Equipment floor for the cabin of a small aircraft, 3,000 a year. Datum: the centre line and the middle of the centre rib, plus toward the tail.

It lies on three foam ribs: -127 to -105, -5 to 5 and 99 to 111 mm. The battery tray occupies the front rib up to -116. From the centre rib two keepers rise 5 mm, each 6 mm long, from 31 mm off centre outward. At floor level the cabin is at least 90 mm wide in front, 78 at 69 and 55 at 125.

It carries:
- a power board on four M3 standoffs, 52 mm across by 44 mm along, centred at -2;
- an autopilot on a 46 x 32 mm pad at -51;
- a speed controller, 32 x 68 mm, at 91;
- two M3 posts at 61, 29 mm off centre, which bring 9 N from a payload at 4 g.

Light and cheap, please.

The loads are small and the outline is all holes and notches, so a flat laser-cut sheet needs no tool. I use 3 mm plywood.

The posts stand between two ribs 94 mm apart. Their 9 N bends the sheet with 9 × 56 × 38 / 94 = 204 N mm. Across 63 mm of net width that is about 2 MPa, far below what plywood takes.

The deck runs from -115 to 125 mm. It is 70 mm wide as far as 69, then narrows to 48 mm as the cabin does. Two notches fit the keepers with 0.2 mm of play, which fixes the deck lengthwise while the glue sets.

Six 3.4 mm holes take the standoffs' screws from below. Three openings, under the board, under the controller and ahead of the autopilot, save about 8 g. The autopilot's pad keeps solid wood under it, and the controller rests on 7 mm along each side of its opening.

The model, in FreeCAD:

```python
"""Deck. x is across from the centre line; y runs toward the tail from the aircraft's origin, so the brief's datum, the middle of the centre rib, is at y = 371. The underside is at z = 0."""

import FreeCAD as App
import Part
from FreeCAD import Vector

SEAM = 0.2  # gap beside a foam piece that is let in
DECK_RIBS = [(118, 128), (244, 266), (366, 376), (470, 482)]
KEEPERS, KEEPER_IN = (DECK_RIBS[0], DECK_RIBS[2]), 4  # ribs whose ends rise into notches of the tray and the deck
PLY = 3
DECK_FROM, DECK_WAIST, DECK_TO, DECK_HALF, DECK_TAIL = 256, 440, 496, 35, 24
SHELF_POST = (29, 432)
BOARD_Y = 369
BOARD_HOLES = (52, 44)
ESC_Y = 462


def rectangle(u0, u1, v0, v1):
    return [(u0, v0), (u1, v0), (u1, v1), (u0, v1)]


def plate(corners, radius=0):
    """A plate of the ply's thickness, with its upright edges rounded."""
    points = [Vector(x, y, 0) for x, y in corners]
    solid = Part.Face(Part.makePolygon(points + points[:1])).extrude(Vector(0, 0, PLY))
    if radius:
        upright = [e for e in solid.Edges if e.BoundBox.ZLength > PLY / 2]
        solid = solid.makeFillet(radius, upright)
    return solid


def window(y, width, length, radius):
    """A rounded opening on the centre line, with its middle at y."""
    return plate(rectangle(-width / 2, width / 2, y - length / 2, y + length / 2), radius)


def keeper_notches(keeper, half):
    """Corners of the two notches by which a plate sits on a rib's keepers."""
    start, end = keeper
    return [rectangle(*sorted((side * (half - KEEPER_IN - SEAM), side * (half + 1))), start + 2 - SEAM, end - 2 + SEAM) for side in (1, -1)]


def board_holes():
    return [(sx * BOARD_HOLES[0] / 2, sy * BOARD_HOLES[1] / 2) for sx in (1, -1) for sy in (1, -1)]


def shelf_holes():
    return [(side * SHELF_POST[0], SHELF_POST[1]) for side in (1, -1)]


def deck_holes():
    return [(x, BOARD_Y + y) for x, y in board_holes()] + shelf_holes()


deck = plate([(-DECK_HALF, DECK_FROM), (DECK_HALF, DECK_FROM), (DECK_HALF, DECK_WAIST), (DECK_TAIL, DECK_TO), (-DECK_TAIL, DECK_TO), (-DECK_HALF, DECK_WAIST)], 4)

cuts = [plate(corners) for corners in keeper_notches(KEEPERS[1], DECK_HALF)]
cuts += [Part.makeCylinder(1.7, PLY, Vector(x, y, 0)) for x, y in deck_holes()]
cuts.append(window(BOARD_Y, 38, 52, 6))
cuts.append(window(DECK_FROM + 25, 48, 28, 6))
cuts.append(window(ESC_Y - 4, 18, 36, 6))

result = deck.cut(cuts)
Part.show(result)
```
